Inside a small energy pack, a capacitor can 16 mm across and 40 long lies in cradles behind a flat plastic cover. At its nearest line the can is 1.0 mm from the cover. Something has to take up that play, so the can doesn't rattle or hammer the cover in shipping.

The cover has air vents whose edges start 2.05 mm above the height of the can's axis; keep them open. The can has a rolled groove near its lead end, and is plain for 15 mm to each side of its middle. It weighs 15 g and sees shocks of 100 times gravity, so 15 N towards the cover. Your part goes onto the cover before the case is closed. Two per pack, 400,000 a year.

A strip of adhesive-backed foam fills the gap and forgives differences between cans. It is die cut from the roll, 30 x 4 x 1.5 mm.

In the 1.0 gap a thickness of 1.5 is squeezed by a third along the can's nearest line. The can curves away by 0.25 at the strip's edges, so the foam is still squeezed there, by 0.25. A strip wider than about 5.5 would not touch the can at its edges at all. The width of 4 also stops 0.05 short of the vents. The length of 30 uses the plain part of the can and stays off the groove. A shock of 15 N makes 15 / 120 = 0.13 MPa on the foam, which then yields further and passes the load to the cover. Corners are rounded to 1 against peeling.

CAD program (OpenSCAD, mm):

```openscad
// Cell pad.

$fn = 96;

pad = [30, 4, 1.5];
label_r = 1;

module die_cut(length, width, thickness) {
    linear_extrude(height = thickness)
        offset(r = label_r)
            square([length - 2 * label_r, width - 2 * label_r], center = true);
}

die_cut(pad[0], pad[1], pad[2]);
```
